- The visible front of a folding spectacle frame; it carries the lenses, nose pads and side arms. 3,000 a year.
- Datum: midline, at lens-centre height. Lens centres are 33 mm to each side. Each lens is 44 mm wide, reaches 19.8 mm up and 22 mm down, and is turned back 5° at its outer end.
- A clamping ring is soldered behind each opening. It reaches 0.3 mm outside the lens edge and 0.5 mm inside, and must not show.
- Hinge feet, 2.4 × 3.2 mm, are soldered on the back, 32.9 mm outboard of each lens centre and 5.9 mm up. The side arms stop against the back just outboard of them.
- Nose-pad wires, 1 mm thick, are soldered over 3 mm on the back, about 24 mm inboard of each lens centre.
- Load: 3 N outward on each side arm, 144 mm behind the bridge, without lasting bend.
- At most 14 g. The brow needs visible relief. Sweat and skin contact.

The load bends the bridge hardest, and the mass limit rules out simply making everything thick. I use quarter-hard 304 stainless sheet, 1.2 mm thick, which yields at 520 MPa. With a bridge 5.7 mm high the stress is 3 × 144 / (5.7 × 1.2² / 6) = 316 MPa, taken as flat. The piece weighs about 12 g.

The relief is a step 0.6 mm deep, pressed along the whole brow, so the sheet keeps one thickness. The blank is laser-cut, pressed, then trimmed, and the openings are pierced last so that forming can't distort them. Polish and paint follow.

Each opening is 0.7 mm smaller than the lens all round, which hides the ring's inner edge. The rim is about 4.2 mm wide at the top and 1.6 mm at its narrowest, low on the outer side, and still covers the ring there. The ends are about 7 mm high at the hinge, to seat the hinge foot and the side arm's stop. The bridge bows forward between the two halves.

The model, in FreeCAD:

```python
"""Front."""

from math import copysign, cos, degrees, radians, sin, tan

import FreeCAD as App
import Part
from FreeCAD import Vector

LENS_W, LENS_GAP = 44, 22
LENS_X = (LENS_W + LENS_GAP) / 2
LENS_CHAIN = [(19, 60), (25, 60), (19, 60), (LENS_W / 2, 180)]
STEP_H, STEP_RISE = 1.2, 1.5  # its height, and from its middle up to the edge
FRONT_T = 1.2
STEP_DEPTH = 0.6
FRONT_W, CORNER_R, LIP_SHORT, LENS_COVER = 136.4, 0.6, 0.7, 0.7
BROW_Z, BRIDGE_CHAIN = 11, [(22, -12), (13, 12)]
BROW_CHAIN = [(2, 53), (30.8, -101), (7, 43.5)]
NOSE_Z, NOSE_CHAIN = 5.3, [(18, -11), (3.5, -59), (10.5, 0), (24.2, 152), (1.8, 0), (4, -78)]
BRIDGE_BOW, WRAP = 0.9, 5


def trace(start, heading, chain, grow=0.0, to_x=None):
    """The line of a chain, moved to its right by grow, and run on straight to to_x.

    Each piece is a tuple of points: two for a line, three for an arc.
    """
    way = radians(heading)
    x, y = start[0] + grow * sin(way), start[1] - grow * cos(way)
    path = []
    for size, angle in chain:
        if angle:
            r, turn = copysign(size, angle) + grow, radians(angle)
            piece = [(x, y)]
            for a in (way + turn / 2, way + turn):
                piece.append((x + r * (sin(a) - sin(way)), y - r * (cos(a) - cos(way))))
            way += turn
        else:
            piece = [(x, y), (x + size * cos(way), y + size * sin(way))]
        path.append(tuple(piece))
        x, y = piece[-1]
    if to_x is not None:
        path.append(((x, y), (to_x, y + (to_x - x) * tan(way))))
    return path


def draw(path, depth=0.0):
    """Draws the pieces of a path as edges, upright at a depth."""
    edges = []
    for piece in path:
        points = [Vector(x, depth, z) for x, z in piece]
        curve = Part.Arc(*points) if len(points) == 3 else Part.LineSegment(*points)
        edges.append(curve.toShape())
    return edges


def step_section(placement, thick, reach):
    """A cut through stepped sheet: y is depth behind the face, z is height over the middle of the step."""
    face, back = [
        [
            Vector(0, y, z - STEP_H / 2),
            Vector(0, y, z - STEP_H / 6),
            Vector(0, y + STEP_DEPTH, z + STEP_H / 6),
            Vector(0, y + STEP_DEPTH, z + STEP_H / 2),
        ]
        for y, z in ((0, 0), (thick, -thick / 3))
    ]
    face_curve, back_curve = Part.BezierCurve(), Part.BezierCurve()
    face_curve.setPoles(face)
    back_curve.setPoles(back[::-1])
    start = Vector(0, 0, -reach)
    top = Part.makePolygon(
        [face[3], Vector(0, STEP_DEPTH, reach), Vector(0, STEP_DEPTH + thick, reach), back[3]]
    )
    bottom = Part.makePolygon([back[0], Vector(0, thick, -reach), start])
    section = Part.Wire(
        [Part.makeLine(start, face[0]), face_curve.toShape()]
        + top.Edges
        + [back_curve.toShape()]
        + bottom.Edges
    )
    section.Placement = placement
    return section


def front_sheet():
    """The front as pressed, before it is trimmed: two flat halves that lean back, and the bridge that bows forward between them."""
    valley, reach = trace((0, BROW_Z), 0, BRIDGE_CHAIN)[-1][-1], 40
    step_z, far = valley[1] - STEP_RISE, FRONT_W / 2 + 10

    root = App.Placement(Vector(valley[0], 0, step_z), App.Rotation())
    section = Part.Face(step_section(root, FRONT_T, STEP_H))
    parts = []
    for edge in draw(trace(valley, 0, BROW_CHAIN, STEP_RISE, far - 1)):
        curve = edge.Curve
        if isinstance(curve, Part.Circle):
            turn = (curve.Center, curve.Axis, degrees(edge.Length / curve.Radius))
            parts.append(section.revolve(*turn))
            section = section.rotated(*turn)
        else:
            parts.append(section.extrude(edge.Vertexes[1].Point - edge.Vertexes[0].Point))
    for up, depth in ((-1, 0), (1, STEP_DEPTH)):  # face and lip
        crease = trace(valley, 0, BROW_CHAIN, STEP_RISE - up * STEP_H, far)
        end_z = step_z + up * reach
        corners = [crease[-1][-1], (far, end_z), (valley[0], end_z), crease[0][0]]
        outline = Part.Wire(draw(crease + list(zip(corners, corners[1:])), depth))
        parts.append(Part.Face(outline).extrude(Vector(0, FRONT_T, 0)))
    half = parts[0].multiFuse(parts[1:]).removeSplitter()
    other = half.mirror(Vector(0, 0, 0), Vector(1, 0, 0))
    half = half.rotated(Vector(LENS_X, 0, 0), Vector(0, 0, 1), WRAP)
    other = other.rotated(Vector(-LENS_X, 0, 0), Vector(0, 0, 1), -WRAP)

    wrap = radians(WRAP)
    root_x = LENS_X + (valley[0] - LENS_X) * cos(wrap)
    root_y = (valley[0] - LENS_X) * sin(wrap)
    ribs = []
    for t in [k / 4 for k in range(-4, 5)]:
        hump = 1 - t * t
        y = root_y - root_x * tan(wrap) * hump / 2 - BRIDGE_BOW * hump**2
        z = step_z + (BROW_Z - valley[1]) * hump**2
        placement = App.Placement(
            Vector(root_x * t, y, z), App.Rotation(Vector(0, 0, 1), WRAP * t)
        )
        ribs.append(step_section(placement, FRONT_T, reach))
    bridge = Part.makeLoft(ribs, True, False, False, 8)
    return half.multiFuse([other, bridge])


def front_outline():
    """The outline of the front with its lens openings, as a block to trim the sheet with."""
    brow = trace((0, BROW_Z), 0, BRIDGE_CHAIN + BROW_CHAIN, to_x=FRONT_W / 2 - LIP_SHORT)
    nose = trace((0, NOSE_Z), 0, NOSE_CHAIN, to_x=FRONT_W / 2)
    brow_end, nose_end = brow[-1][-1], nose[-1][-1]
    corner = (FRONT_W / 2, brow_end[1] - STEP_RISE - STEP_H / 2)
    edge = brow + [(brow_end, corner), (corner, nose_end)] + [piece[::-1] for piece in reversed(nose)]
    edge.append(((0, NOSE_Z), (0, BROW_Z)))
    lens = trace((LENS_X + LENS_W / 2, 0), 90, LENS_CHAIN, -LENS_COVER)
    block, opening = [
        Part.Face(Part.Wire(draw(path, -10))).extrude(Vector(0, 20, 0)) for path in (edge, lens)
    ]
    corners = [
        e
        for e in block.Edges
        if abs(e.tangentAt(e.FirstParameter).y) > 0.5
        and e.CenterOfMass.x > FRONT_W / 2 - 2 * LIP_SHORT
    ]
    half = block.makeFillet(CORNER_R, corners).cut(opening)
    return half.fuse(half.mirror(Vector(0, 0, 0), Vector(1, 0, 0))).removeSplitter()


result = front_sheet().common(front_outline())
Part.show(result)
```
